On a bench machine for indoor use, a control panel of 393 × 135 × 1.5 mm has to lie flush in a 395.4 × 137.4 mm opening in the sloping steel desk, itself 1.5 mm thick. Design the support under the desk that the panel rests on; from the panel's middle, its M3 screws come from above at x 0 and ±178, y ±62. The panel is lowered in with its circuit boards and switches already fitted underneath, and these reach x −180 to 182 and y ±50. Allow for a 100 N blow on the stop button at x 153.5, y 30.5. The desk's underside is flat over 440 × 180 mm round the same middle, and 400 supports are needed a year.

Panel and desk are equally thick, so a flat ledge directly under the desk brings their tops level without any packing. A ring laser-cut from 1.5 mm DC01 does this; it is spot-welded to the desk and powder-coated with it.

Outside, the ring measures 428 × 170 mm. It therefore reaches 16.3 mm under the desk all round, which is enough for the welds: spot welds in two sheets of 1.5 mm need an overlap of about 16 mm, or molten steel bursts out at the edges. A ring of 414 × 156 mm would give only 9.3 mm. The larger one still lies within the flat part of the desk's underside. Its opening of 372 × 106 mm lets the fitted boards and switches pass with 3 mm to spare at front and back and at least 4 mm at the ends.

What remains inside the desk's opening is a ledge 11.7 mm wide at the ends and 15.7 mm along the long sides. A blow on the stop button presses the panel onto this ledge and doesn't pull on the screws. Six holes of 4.2 mm take pressed-in M3 nuts, because nobody can hold loose nuts under a closed desk. All corners have a radius of 3 mm.

CAD program (CadQuery, mm):

```python
"""Panel frame. The ledge under the desk that the control panel lies on."""

import cadquery as cq

SIDES = (-1, 1)  # front, back
CLINCH = {3: (4.2, 6.3, 1.5), 4: (5.4, 7.9, 2), 5: (6.4, 8.7, 2), 6: (8.7, 11, 4)}  # hole, body, height
SHEET = 1.5
FRAME_OUT, FRAME_IN, FRAME_R = (428, 170), (372, 106), 3  # outside, it laps the desk by 16.3 for the spot welds
PANEL_SCREW_AT = [(x, side * 62) for side in SIDES for x in (-178, 0, 178)]

opening = cq.Workplane("XY").rect(*FRAME_IN).extrude(SHEET).edges("|Z").fillet(FRAME_R)

frame = (
    cq.Workplane("XY")
    .rect(*FRAME_OUT)
    .extrude(SHEET)
    .edges("|Z")
    .fillet(FRAME_R)
    .cut(opening)
    .cut(cq.Workplane("XY").pushPoints(PANEL_SCREW_AT).circle(CLINCH[3][0] / 2).extrude(SHEET))
)

result = frame
```
